Beside a printing machine's foot hangs the compressed-air filter, and this bracket carries it on the upright wall. The filter's M30 neck points up, 43 mm from the wall; it is 9 long and takes a ring nut 7 high and 39 across, while its 40 mm square head hangs below. The filter weighs 0.3 kg, but somebody will pull on its hose with up to 100 N. Condensate and solvent drip here, and the yearly need is 200.

The neck sets the sheet: 9 mm less a 7 mm nut leaves 2 mm, so I use 1.9. It is 304 stainless, which needs no paint under a nut that scrapes and in a place that gets wet. The piece is laser-cut, tumbled and bent once.

The shelf is 60 wide and 65 deep, with a 30.5 hole for the neck. Its flange turns up 22 against the wall, so nothing gets in the way of the filter's head below. Two M5 screws stand 44 apart, outside the ring nut's width.

A downward pull of 100 N in line with the neck bends the sheet at the fold with about 4.1 N m. Over the full 60 width that is 114 MPa, which 304 takes without yielding. A pull on the hose's port, up to 72 beside the neck, also twists the shelf; that is to be tested.

The part in OpenSCAD (millimetres):

```openscad
// Filter bracket.

$fn = 96;
eps = 0.01;

CLEAR = 5.5;  // M5, ISO 273, medium

FOOT_HALF = 152;
FILTER = [546, -195, 776];
FILTER_SHEET = 1.9;
FILTER_WALL = -FOOT_HALF - FILTER.y;

width = 60;
front = -22;
height = 22;
bore = 30.5;
screw_x = 22;
screw_z = 12;

function arc(centre, r, from, to, steps = $fn / 4) =
    [for (i = [0:steps]) let (a = from + (to - from) * i / steps) centre + r * [cos(a), sin(a)]];

// Section of bent sheet, as (y, z), with an inner bend radius.
module folded(thickness, radius) {
    outer = radius + thickness;
    centre = [FILTER_WALL - outer, outer];
    polygon(concat(
        [[front, 0]],
        arc(centre, outer, -90, 0),
        [[FILTER_WALL, height], [FILTER_WALL - thickness, height]],
        arc(centre, radius, 0, -90),
        [[front, thickness]]
    ));
}

difference() {
    rotate([90, 0, 90])
        linear_extrude(width, center = true)
            folded(FILTER_SHEET, FILTER_SHEET);

    translate([0, 0, -eps])
        cylinder(d = bore, h = FILTER_SHEET + 2 * eps);

    // Clearance holes
    for (x = [-screw_x, screw_x])
        translate([x, FILTER_WALL - FILTER_SHEET - eps, screw_z])
            rotate([-90, 0, 0])
                cylinder(d = CLEAR, h = FILTER_SHEET + 2 * eps);
}
```
